- Bridges the wrist on the thumb side, inside a forearm shell and a hand shell, and fixes the angle between them.
- Datum: wrist centre at the forearm shell's rim level. The forearm rivet stands 10 mm behind it, 43 out and 11 up; the hand rivet 13 mm ahead, 50 out and 23 up. They are about 27 mm apart.
- The stay bears on both shells' inner faces. The hand shell is raised 20 degrees and rolled 5.
- Rivets: 3.2 mm holes, heads 7 mm across and 0.6 mm thick on the wrist's side. They grip 3 mm of the stay.
- Nothing may stand below the forearm shell's rim.
- With all digits blocked, 8.5 N m bends the wrist, shared with a second stay on the far side.
- The wrist lies close: material is welcome only where the load needs it.
- 40 a year.

Each side of this piece follows something different: two shell faces at an angle outside, a wrist inside. Printing gives that shape directly, so I print it solid in PETG. It is cemented as well as riveted, because each shell has only one rivet, on which the stay would turn under a bending load.

The outline is a slot shape about 55 mm long and 28 mm wide, cut flush with the forearm shell's rim. Bending is worst between the shells, where nothing else helps. There the back swells by 3 mm, over a length of 12 mm, to a depth of 6 to 7 mm along the centre line; the shells' curve thins it to about 3 mm at the upper edge. Toward both ends it slopes back to 4.5 mm, which leaves the wrist its room.

The rivet heads sink into 7.8 mm pockets that leave the 3 mm of grip. The load lifts the hand, so it bends the stay edgewise, across its 28 mm. With half of the 8.5 N m and a mean thickness of 5 mm, I estimate 6 x 4250 / (5 x 28²) = 6.5 MPa in the middle, against about 17 that the print bears for good. The cement, which alone keeps the stay from turning on its rivets, is not reckoned, so a load test comes first.

The model, in CadQuery:

```python
"""Thumb-side stay. Bridges the wrist inside both shells; it is cemented and riveted to each.
The model's origin lies midway between the rivets, level with the ends of the stay's back; x runs toward the elbow, z outward to the shells.
The shells' places count from a point 35 mm under the brief's datum, with the thumb toward -y."""

import math
import cadquery as cq

WALL = 2.5
DRAFT = 0.06  # lean of the shells' flanks
WRIST_LIFT, WRIST_ROLL = 20, -5


class Splint:
    def __init__(self, place, fullness, rows):  # rows: x, y0, y1, height
        self.place, self.fullness, self.rows = place, fullness, rows


FOREARM = Splint(
    cq.Location((0, 0, 35)), 2.25,
    ((-18, -52, 49, 44), (5, -46, 44, 43), (28, -41.5, 40.5, 43), (55, -39, 39, 44), (90, -42, 42, 48),
     (130, -45, 45, 53), (170, -47, 47, 56), (210, -47, 47, 57), (250, -45, 45, 56)))
HAND = Splint(
    cq.Location((0, -7, 26)) * cq.Location((0, 0, 0), (0, 1, 0), WRIST_LIFT) * cq.Location((0, 0, 0), (1, 0, 0), WRIST_ROLL), 2.9,
    ((-110, -48, 46.5, 48.5), (-85, -49, 46.5, 47), (-60, -49, 47.5, 45.5), (-35, -48.5, 50, 45), (-15, -44, 52.5, 46), (4, -39, 54, 48)))
STAY_W, STAY_T, STAY_GRIP = 28, 4.5, 3
STAY_BELLY, STAY_BELLY_L = 3, 12  # a stay is that much thicker in the middle, and skived toward both ends, where the wrist comes close
STAY_RIVET, STAY_GAP = (10, -76), -3  # rivet on the forearm shell (x, angle from the crown), x of the gap
WEB_W, WEB_T = 20, 1.2
RIVET_HOLE = 3.2
RIVET_HEAD = 7
STRAP_PLACE, STRAP_NEAR = cq.Location((-30, 0, 0)) * cq.Location((0, 0, 0), (0, 0, 1), 9), -64  # the hand strap's section, and the angle of its tab
SPACE = 300  # side of the blocks that trim the stay


def oval(half, high, fullness, angle):
    """A point of a superellipse, at an angle from its crown."""
    s, c = math.sin(math.radians(angle)), math.cos(math.radians(angle))
    r = (abs(s) ** fullness + abs(c) ** fullness) ** (-1 / fullness)
    return half * r * s, high * r * c


def form(shell, depth=0):
    """What lies within a shell's outer face, or within the face that far below it; it runs on below the rim."""
    sections = []
    for k, (x, y0, y1, high) in enumerate(shell.rows):
        x += depth * ((k == len(shell.rows) - 1) - (k == 0))
        crown = [oval((y1 - y0) / 2 - depth, high - depth, shell.fullness, a) for a in range(-90, 91, 15)]
        low = 10 + depth / 2
        points = [(crown[0][0], -low), *crown, (crown[-1][0], -low)]
        points = [cq.Vector(x, (y0 + y1) / 2 + y * (1 - DRAFT * z / abs(crown[0][0])), z) for y, z in points]
        sections.append(cq.Wire.assembleEdges([
            cq.Edge.makeSpline(points, parameters=list(range(len(points)))),
            cq.Edge.makeLine(points[-1], points[0]),
        ]))
    return cq.Solid.makeLoft(sections)


def strike(shell, start, way, depth=0):
    """Where a ray from inside meets a shell's face, and the normal there."""
    way = way.normalized()
    mould = form(shell, depth)
    inside = cq.Edge.makeLine(start, start + way * SPACE).intersect(mould)
    point = max((v.Center() for v in inside.Vertices()), key=lambda p: (p - start).dot(way))
    normal = max(mould.Faces(), key=lambda f: f.Area()).normalAt(point)
    return point, normal * math.copysign(1, normal.dot(way))


def frame(origin, up, along=cq.Vector(1, 0, 0)):
    up = up.normalized()
    return cq.Location(cq.Plane(origin, along - up * up.dot(along), up))


def at(place, x=0, y=0, z=0):
    return cq.Vector(*(place * cq.Location((x, y, z))).toTuple()[0])


def way(place, x=0, y=0, z=0):
    return at(place, x, y, z) - at(place)


def fan(angle):
    return cq.Vector(0, math.sin(math.radians(angle)), math.cos(math.radians(angle)))


def spot(shell, x, angle):
    """A place on a shell's outer face, with z along the normal."""
    return frame(*strike(shell, cq.Vector(x, 0, 0), fan(angle)))


def below(shell, place):
    """How far under a place the shell's inner face lies."""
    start = at(place, z=-10)
    return 10 - (strike(shell, start, way(place, z=1), WALL)[0] - start).Length


def across(place):
    """A band's own frame in a section across the limb: x to the far side, y up."""
    return place * cq.Location(cq.Plane.named("YZ"))


def touch(shell, place, angle):
    """Where a band in a section touches a shell: the point, the normal, and the shell's slope across the band."""
    point, normal = strike(shell, at(place), way(place, *fan(angle).toTuple()))
    local = across(place).inverse
    p, n = at(local, *point.toTuple()), way(local, *normal.toTuple())
    return cq.Vector(p.x, p.y, 0), cq.Vector(n.x, n.y, 0).normalized(), abs(n.z)


def strap_tab():
    """The place of the hand strap's tab rivet, in the frame of the hand shell."""
    p, out, slope = touch(HAND, STRAP_PLACE, STRAP_NEAR)
    tab = p + out * max(0, slope * WEB_W / 2 - WEB_T / 8)
    return across(STRAP_PLACE) * frame(tab, out, cq.Vector(-out.y, out.x, 0))


def stay_frame(rivets):
    """Midway between a stay's rivets, level with the ends of its back; and their distance."""
    a, b = [shell.place * rivet * cq.Location((0, 0, -below(shell, rivet) - STAY_T)) for shell, rivet in rivets]
    span = at(a) - at(b)
    along = span.normalized()
    up = way(a, z=1) + way(b, z=1)
    return frame((at(a) + at(b)) * 0.5, up - along * up.dot(along), along), span.Length


def stay_back(length):
    """(x, z) along a stay's back, from end to end over its belly."""
    end, low = (length + STAY_W) / 2, -STAY_BELLY
    return [(-end, 0), (-STAY_BELLY_L / 2, low), (STAY_BELLY_L / 2, low), (end, 0)]


def stay_layer(length, thickness):
    """A layer with a stay's outline that follows its back."""
    back = stay_back(length)
    outline = cq.Workplane("XY").slot2D(length + STAY_W, STAY_W).extrude(2 * STAY_W, both=True)
    return (
        cq.Workplane("XZ")
        .polyline(back + [(x, z + thickness) for x, z in back[::-1]])
        .close()
        .extrude(STAY_W, both=True)
        .intersect(outline)
    )


def space_above(place):
    return cq.Workplane(cq.Plane(place)).box(SPACE, SPACE, SPACE, centered=(True, True, False))


# a stay's two rivets, each in the frame of its shell
rivets = [(FOREARM, spot(FOREARM, *STAY_RIVET)), (HAND, strap_tab())]
stay_place, length = stay_frame(rivets)
local = stay_place.inverse

layer = stay_layer(length, STAY_W)
elbow_side = space_above(local * across(cq.Location((STAY_GAP, 0, 0))))
forearm_half = layer.intersect(form(FOREARM, WALL).moved(local * FOREARM.place)).intersect(elbow_side)
hand_half = layer.intersect(form(HAND, WALL).moved(local * HAND.place)).cut(elbow_side)

stay = forearm_half.union(hand_half)
stay = stay.intersect(space_above(local * FOREARM.place))  # flush with the forearm shell's rim

for shell, rivet in rivets:
    seat = cq.Plane(local * shell.place * rivet * cq.Location((0, 0, -below(shell, rivet) - STAY_GRIP)))
    stay = stay.cut(cq.Workplane(seat).circle(RIVET_HOLE / 2).extrude(STAY_W / 2, both=True))
    stay = stay.cut(cq.Workplane(seat).circle(RIVET_HEAD / 2 + 0.4).extrude(-(STAY_T + STAY_BELLY)))

result = stay
```
